A hot video unit, 30.5 mm wide, 32.5 long and 14.5 high, stands on the floor plate at the rear of a small quadcopter and needs a cover against knocks and grass that goes on after the unit is wired, with plugs and leads at its front and sides. Two posts, 3.5 mm in diameter, stand 10.6 mm either side of the centreline and 19.7 mm behind the unit's centre; the roof plate is 25 mm above the floor, and the top 7.5 mm of each post belongs to another part. That part's wall, 29.2 mm wide, hangs behind the posts, 22.6 mm behind the unit's centre; it reaches down to 11 mm above the floor, and over its middle 10 mm only to 16.5 mm. A receiver of 11 x 18 x 3 mm must ride on top of the cover without glue or screws. Make 2,000 a year, light and able to take crashes.

The unit is wired first, so the cover is a hood that drops over it. Arches in the front and both sides are open below and as high as the unit; they pass the plugs and let air in. But left empty, each side arch would bare about 30 of the case's 32.5 mm to the grass, over its full height, and the front arch about 24 of its 30.5 mm. So seven bars hang in each side arch and five in the front one, down to the floor's level. They are 2 mm wide at the top and 1.5 mm at the foot, so that the mould's core draws out between them, and they stand less than 3 mm apart. A single thin blade can still slip through, but the case stands at most 0.6 mm behind the bars. Leads slip in between them from below. Where the plugs stand depends on the unit, so all the bars are moulded, and whoever fits the hood first snips off those that would meet a plug.

The rear would be open below the neighbour's wall. There a flap about 1 mm thick and as high as the hood runs from each post's sleeve to 2 mm from the centreline; the antenna leads slip in between the two. The bars and flaps together add 0.8 g.

It is moulded in clear TPU with 1 mm walls. The deck lies 2 mm above the case, and two slots of 28 by 4 mm and a notch 13 mm wide at the deck's rear let the heat out. How well they do has to be tested with the bars and flaps in place, for the bars close 36 to 38% of the arches and the flaps most of the rear below the deck.

Sleeves slide over the posts and grip only in their top 7 mm, so the long push stays easy. They end at 17.5 mm and leave the rest of the posts free. Two rails rise 0.2 mm past the roof's level, and the roof plate pinches them.

The receiver slips under three hooks, is pressed down past a jaw opposite, and lies between two end stops 18 mm apart. The deck is open under the hooks, so the mould's core forms them and no slide is needed.

The part in CadQuery (millimetres):

```python
"""Liner. A hood over the video unit, with bars in its arches and two flaps at its rear. Its sleeves grip the rear standoffs, and the top plate pinches its rails.

The receiver is hooked under three fingers and pressed down past the jaw, between two end stops, on a part of the deck that is closed but for the holes under the fingers.
The origin lies on the centreline at the floor's level, 39.8 mm in front of the video unit's centre, and the nose points to +Y."""

import math
import cadquery as cq

PLATE_T = 2.5  # the frame's lower plates
BAY_H = 20
GUARD_H = 5
Z_ARM = GUARD_H
Z_UPPER = Z_ARM + PLATE_T
Z_DECK = Z_UPPER + PLATE_T
Z_TOP = Z_DECK + BAY_H
BODY_H = Z_TOP - Z_ARM  # from the floor plate to the roof plate
FIT = 0.3  # the jaw and the fingers run this far into the rails
PINCH = 0.2  # the top plate squeezes the TPU pieces by this before it seats on metal
SQUEEZE = 0.3  # interference of TPU and silicone that is pushed in by hand
DRAFT = 1
CUT_PLAY = 0.1  # beside the wall that hangs behind the posts
LEAD_IN = 0.3
STANDOFF_D = 3.5
SLEEVE_D, SLEEVE_MOUTH, SLEEVE_GRIP_L, SLEEVE_DRAFT = 5.8, 3.8, 7, 0.6
REAR_POST = (10.6, -59.5)
VIDEO_Y, VIDEO_H = -39.8, 14.5
TAIL_HALF = 14.6
LINER_HALF, LINER_FRONT_Y, LINER_REAR_Y = 16.7, -22, -64
LINER_WALL, AIR_GAP = 1, 2  # the gap over the video unit is open to the deck vents and to the deck's notch
LINER_H = VIDEO_H + AIR_GAP + LINER_WALL
LINER_ARCH_Y, LINER_ARCH_L = -42.5, 33  # the unit's sides get air between the bars
LINER_PORT_W, ARCH_SPLAY, ARCH_R = 25, 1, 2  # and so does its front
BAR_W, BAR_PITCH = 2.1, 4.4  # at the deck's level; a bar is 2 wide at the arch's top and 1.5 at its foot, and no gap reaches 3
FLAP_X, FLAP_T = 2, 1.2  # from the centreline, which leaves a gap for the antenna leads; 0.8 thick at the foot
DECK_VENT_X, DECK_VENT_W, DECK_VENT_L = 11.2, 4, 28  # beside the receiver
DECK_NOTCH_HALF, DECK_NOTCH_Y, DECK_NOTCH_R = 6.5, -53, 2  # for both antenna leads
RAIL_X, RAIL_T, RAIL_Y = 7.3, 1.4, (-31.3, -43)  # receiver holder
RECEIVER_W, RECEIVER_L, RECEIVER_H = 11, 18, 3  # a 2.4 GHz nano receiver
JAW_X, HOOK_Z = (RECEIVER_W - SQUEEZE) / 2, LINER_H + RECEIVER_H - SQUEEZE
FINGER_X, FINGER_L, HOOK_T = 4.2, 2, 1
END_STOP_W, END_STOP_T = 4, 1.2
MOUNT_FRONT_Y = REAR_POST[1] - SLEEVE_D / 2

rail_front, rail_back = RAIL_Y
rail_y, rail_l = (rail_front + rail_back) / 2, rail_front - rail_back


def both_sides(half):
    """The whole of an outline or hole pattern that is symmetric about Y."""
    return [*half, *[(-x, y) for x, y in reversed(half)]]


def turned_solid(profile):
    """A solid of revolution about Z through the corners (radius, z)."""
    return cq.Workplane("XZ").polyline(profile).close().revolve(360, (0, 0, 0), (0, 1, 0))


def sleeve_bore(length):
    """Slides over a standoff with its lower part, and grips it with its upper."""
    loose, r = length - SLEEVE_GRIP_L, (STANDOFF_D - SQUEEZE) / 2
    return turned_solid([(0, 0), (SLEEVE_MOUTH / 2, 0), (STANDOFF_D / 2, loose - LEAD_IN), (r, loose), (r, length), (0, length)])


def sleeve(length):
    foot = SLEEVE_D / 2 - length * math.tan(math.radians(SLEEVE_DRAFT))
    return turned_solid([(0, 0), (foot, 0), (SLEEVE_D / 2, length), (0, length)])


def liner_block(height, wall=0):
    """The hood's drafted outside, or with a wall the room in it, which is open to the rear."""
    return (
        cq.Workplane("XY")
        .center(0, (LINER_FRONT_Y + LINER_REAR_Y) / 2 - wall)
        .rect(2 * (LINER_HALF - wall), LINER_FRONT_Y - LINER_REAR_Y)
        .extrude(height, taper=DRAFT)
    )


def arch(width):
    """An opening as high as the video unit, less the bars that hang in it. It is open below, so that the liner goes on over plugs and leads."""
    corners = both_sides([(width / 2 - ARCH_SPLAY, VIDEO_H), (width / 2, 0)])
    bars = int(width / BAR_PITCH)
    return (
        cq.Sketch()
        .polygon([*corners, corners[0]])
        .vertices(">Y")
        .fillet(ARCH_R)
        .reset()
        .push([((i - (bars - 1) / 2) * BAR_PITCH, LINER_H / 2) for i in range(bars)])
        .trapezoid(BAR_W, LINER_H, 90 - DRAFT, angle=180, mode="s")
        .reset()
    )


def at_fingers(x0, x1, z, height):
    """A block from x0 to x1 at each of the three fingers on the left rail."""
    return (
        cq.Workplane("XY", origin=((x0 + x1) / 2, rail_y, z))
        .rarray(1, (rail_l - FINGER_L) / 2, 1, 3)
        .rect(x1 - x0, FINGER_L)
        .extrude(height)
    )


deck, jaw_h = cq.Workplane("XY", origin=(0, 0, LINER_H)), HOOK_Z + HOOK_T - LINER_H
rear_cut = [(DECK_NOTCH_HALF, DECK_NOTCH_Y), (DECK_NOTCH_HALF, MOUNT_FRONT_Y), (TAIL_HALF + CUT_PLAY, MOUNT_FRONT_Y), (TAIL_HALF + CUT_PLAY, LINER_REAR_Y)]

liner = (
    liner_block(LINER_H)
    .edges("|Y and >Z")
    .chamfer(LINER_WALL / 2)
    .cut(liner_block(LINER_H - LINER_WALL, LINER_WALL))
)

side_arches = cq.Workplane("YZ", origin=(0, LINER_ARCH_Y, 0)).placeSketch(arch(LINER_ARCH_L)).extrude(LINER_HALF, both=True)
front_arch = cq.Workplane("XZ", origin=(0, LINER_FRONT_Y, 0)).placeSketch(arch(LINER_PORT_W)).extrude(2 * LINER_WALL)
liner = liner.cut(side_arches).cut(front_arch)

notch = deck.polyline(both_sides(rear_cut)).close().extrude(-LINER_WALL).edges("|Z and >Y").fillet(DECK_NOTCH_R)
vents = deck.pushPoints(both_sides([(DECK_VENT_X, VIDEO_Y)])).slot2D(DECK_VENT_L, DECK_VENT_W, 90).extrude(-LINER_WALL)
liner = liner.cut(notch).cut(vents).cut(at_fingers(-JAW_X, -FINGER_X, LINER_H, -LINER_WALL))

# flaps behind the video unit; the sleeves' bores trim their outer ends
flaps = (
    deck.pushPoints(both_sides([((FLAP_X + REAR_POST[0]) / 2, REAR_POST[1])]))
    .rect(REAR_POST[0] - FLAP_X, FLAP_T)
    .extrude(-LINER_H, taper=SLEEVE_DRAFT)
)
liner = liner.union(flaps)
for x, y in both_sides([REAR_POST]):
    liner = liner.union(sleeve(LINER_H).translate((x, y, 0))).cut(sleeve_bore(LINER_H).translate((x, y, 0)))

# rails
rails = (
    deck.pushPoints(both_sides([(RAIL_X + RAIL_T / 2, rail_y)]))
    .rect(RAIL_T, rail_l)
    .extrude(BODY_H + PINCH - LINER_H, taper=DRAFT)
)
liner = liner.union(rails)

# jaw and fingers
jaw = (
    deck.polyline([(RAIL_X + FIT, rail_front), (JAW_X, rail_front - RAIL_X + JAW_X), (JAW_X, rail_back), (RAIL_X + FIT, rail_back)])
    .close()
    .extrude(jaw_h)
)
liner = (
    liner.union(jaw)
    .union(at_fingers(-RAIL_X - FIT, -JAW_X, LINER_H, jaw_h))
    .union(at_fingers(-JAW_X, -FINGER_X, HOOK_Z, HOOK_T))
)

# end stops
end_stops = (
    deck.center(0, rail_y)
    .rarray(1, RECEIVER_L + END_STOP_T, 1, 2)
    .rect(END_STOP_W, END_STOP_T)
    .extrude(HOOK_Z - LINER_H)
)
result = liner.union(end_stops)
```
